A motor-driven lift runs up the front of a column, and something on the column's top must stop it if the control fails. The column's top is flat, 28 mm wide and 40 mm deep, with two M2.5 threads 9 mm either side of the middle and 14 mm behind the front face. The lift's runner is 20 mm wide and lies from 2 to 10 mm in front of that face. It rides round a fixed rail, 9 mm wide, that stands 6.5 mm out from the face and ends level with the column's top; the runner should strike at that level too. Moving screw heads pass 11.7 mm in front of the face, so nothing may reach that far. The motor can push up with 120 N. Ten columns are built a year, for a clean indoor bench.

This is a flat stop, so I cut it from 3 mm 6061 plate by laser, then drill and countersink it in a jig. It covers the column's top, and a tab 12 mm wide reaches 8 mm forward. That laps the runner by about 1.5 mm in front of the rail and 1.5 mm on each side of it, and stays 3.7 mm short of the moving screw heads.

The weakest section is across the two screws, not at the tab's root. With the push at the tab's tip, the moment there is 120 × 22 = 2,640 N mm. Taking out the full 5.6 mm width of both countersinks leaves (28 − 11.2) × 3²/6 = 25 mm³, so the stress is 105 MPa, well under half of the alloy's yield.

The plate levers about its rear edge, and the screws share 120 × 48/26 = 222 N, which M2.5 carries easily. Countersunk heads keep the top flat, and the inner corners at the tab's root are rounded by 3.5 mm.

The model, in CadQuery:

```python
"""Column cap."""

import cadquery as cq

CLEAR = {2: 2.2, 2.5: 2.7, 3: 3.2}
SINK = 2.24  # countersunk head, in thread diameters (ISO 10642)
PLATE = 3
COLUMN = 28
CAP_SCREWS, CAP_TAB = [(-9, 14), (9, 14)], (12, 8)

# upper stop of the lift
tab = cq.Workplane("XY").center(0, -CAP_TAB[1] / 2).rect(*CAP_TAB).extrude(PLATE)

cap = (
    cq.Workplane("XY")
    .center(0, COLUMN / 2)
    .rect(COLUMN, COLUMN)
    .extrude(PLATE)
    .union(tab)
    .edges("|Z")
    .edges(cq.selectors.BoxSelector((-CAP_TAB[0] / 2 - 1, -1, -1), (CAP_TAB[0] / 2 + 1, 1, PLATE + 1)))
    .fillet(3.5)
    .faces(">Z")
    .workplane(origin=(0, 0, PLATE))
    .pushPoints(CAP_SCREWS)
    .cskHole(CLEAR[2.5], SINK * 2.5, 90)
)

result = cap
```
